- Belt-driven rear wheel of a pipe crawler, 20 mm over the tread. 40 are needed a year.
- All distances run outward along its fixed 3 mm axle, from the middle plane of the supporting arm.
- Arm's flank: 5 mm. A boss on it touches only the inner bearing ring, at 5.5 mm.
- Two bearings, 3 × 6 × 2.5 mm, outer faces at 5.5 and 16.7 mm, with a fixed collar between them, 4.6 mm in diameter as far as 9.5 mm and 5.7 mm beyond.
- The collar's M1.6 set screw lies at 11.5 mm, leans 10° outward and ends 3.7 mm from the axis; a key must reach it.
- Belt: 2GT, 3 mm wide, from 10.8 to 13.8 mm, its back at 6.1 mm radius. The driving pulley has 18 teeth; ratio 1:1.
- An identical wheel sits at right angles, its axle crossing at 22 mm. Each must stay inside a 45° cone with its tip there.
- Belt torque up to 50 mN m.

The 45° cone shapes the outer end. A belt flange has to stand above the belt's back at 6.1 mm, so it is 6.6 mm in radius where the cone allows 7.1. From there it tapers to 4.6 mm at the bearing's face, where 5.3 is allowed. Two such wheels pass each other with 0.7 mm between them, and 1.6 mm of wall still surrounds the outer bearing.

I print tyre, pulley and flange as one resin piece, axis upright, and ream the bearing seats to 6.05 mm for bonding. The tyre fills the room from 5.5 to 10.5 mm and serves as the belt's other flange. It has 64 serrations and three shallow grooves.

The pulley has 18 grooves and is 3.6 mm wide, so the belt has 0.3 mm a side. A 1.9 mm hole through it leads the key to the set screw, which stands in an 8 mm chamber.

The part in build123d (millimetres):

```python
"""Rear wheel."""

import math
from functools import cache
from build123d import *

WHEEL_D = 20
SLIP = 0.1  # keeps the seam point of the pulley's circle, at y = 0, out of the fillet
GLUE = 0.05  # play on the diameter of a bonded seat
SEAT_LEAD_IN = 0.15
BELT_PITCH = 2
BELT_TOOTH_R, BELT_TOOTH_H, PITCH_LINE = 0.55, 0.75, 0.25
PULLEY_TEETH, PULLEY_W, GROOVE_R = 18, 3.6, 0.62
GROOVE_LIP_R = 0.2  # the rounded lips clear the R0.15 roots of a 2GT belt's teeth
PULLEY_R = PULLEY_TEETH * BELT_PITCH / (2 * math.pi) - PITCH_LINE
TYRE_END = 10.5
REAR_TYRE = 5.5
SERRATIONS, SERRATION, TREAD_ROWS, TREAD_CUT = 64, 0.25, 4, 0.2
PULLEY_END = TYRE_END + PULLEY_W
REAR_FLANGE_D = 13.2
REAR_FLANGE_RIM = 0.8
REAR_FLANGE_TOP_D = 9.2
HUB_BORE = 5.2
HUB_STEP = 9
PLAIN_IN = 5.5
REAR_OUT = 16.7
BEARING_D = 6
BEARING_W = 2.5
SET_Z = 11.5
SET_LEAN = 10
SET_HOLE_D = 1.9
SET_ROOM_D, SET_ROOM = 8, (10.9, 13.2)
UP = (Align.CENTER, Align.CENTER, Align.MIN)
SET_AXIS = Pos(0, 0, SET_Z) * Rot(SET_LEAN - 90, 0, 0)  # of the set screw in a wheel


def disc(d, z0, z1, mode=Mode.ADD):
    with Locations((0, 0, z0)):
        Cylinder(d / 2, z1 - z0, align=UP, mode=mode)


def turned(*corners):
    """A solid of revolution about z from (radius, z) corners."""
    with BuildPart() as body:
        with BuildSketch(Plane.XZ):
            Polygon(*corners, align=None)
        revolve(axis=Axis.Z)
    return body.part


def seat(d, z0, z1):
    """A reamed hole with a lead-in at z0."""
    r, lip = d / 2, math.copysign(SEAT_LEAD_IN, z1 - z0)
    add(turned((0, z0), (r + SEAT_LEAD_IN, z0), (r, z0 + lip), (r, z1), (0, z1)), mode=Mode.SUBTRACT)


@cache
def tyre_and_pulley(start):
    """The serrated, cross-cut tyre and the pulley beside it."""
    wave = [Vector(WHEEL_D / 2 - SERRATION * (0.5, 0, 0.5, 1)[i % 4], 0).rotate(Axis.Z, 90 * (i - 1) / SERRATIONS) for i in range(4 * SERRATIONS + 1)]
    with BuildPart() as body:
        with BuildSketch(Plane.XY.offset(start)):
            make_face([Edge.make_three_point_arc(*wave[i:i + 3]) for i in range(0, 4 * SERRATIONS, 2)])
        extrude(amount=TYRE_END - start)
        with BuildSketch(Plane.XZ):
            with Locations(*[(WHEEL_D / 2, start + (TYRE_END - start) * row / TREAD_ROWS) for row in range(1, TREAD_ROWS)]):
                Polygon((-TREAD_CUT, 0), (TREAD_CUT, -2 * TREAD_CUT), (TREAD_CUT, 2 * TREAD_CUT), align=None)
        revolve(axis=Axis.Z, mode=Mode.SUBTRACT)
        with BuildSketch(Plane.XY.offset(TYRE_END)) as pulley:
            Circle(PULLEY_R)
            with PolarLocations(PULLEY_R - BELT_TOOTH_H + BELT_TOOTH_R, PULLEY_TEETH, 90):
                Circle(GROOVE_R, mode=Mode.SUBTRACT)
            fillet([v for v in pulley.vertices() if abs(v.Y) > SLIP], GROOVE_LIP_R)
        extrude(amount=PULLEY_W)
    return body.part


def hub_bores(inner, faces):
    """Two bonded seats: the inner bearing stops on a shoulder, the outer one on the spacer. Between them lies the room for the spacer's set screw, and its way in."""
    disc(HUB_BORE, inner, HUB_STEP, Mode.SUBTRACT)
    seat(BEARING_D + GLUE, faces[0], inner + BEARING_W)
    seat(BEARING_D + GLUE, faces[1], HUB_STEP)
    disc(SET_ROOM_D, *SET_ROOM, Mode.SUBTRACT)
    with Locations(SET_AXIS):
        disc(SET_HOLE_D, 0, WHEEL_D / 2, Mode.SUBTRACT)


@cache
def make_rear_wheel():
    with BuildPart() as wheel:
        add(tyre_and_pulley(REAR_TYRE))
        add(turned((0, PULLEY_END), (REAR_FLANGE_D / 2, PULLEY_END), (REAR_FLANGE_D / 2, PULLEY_END + REAR_FLANGE_RIM), (REAR_FLANGE_TOP_D / 2, REAR_OUT), (0, REAR_OUT)))
        hub_bores(PLAIN_IN, (PLAIN_IN, REAR_OUT))
    return wheel.part


result = make_rear_wheel()
```
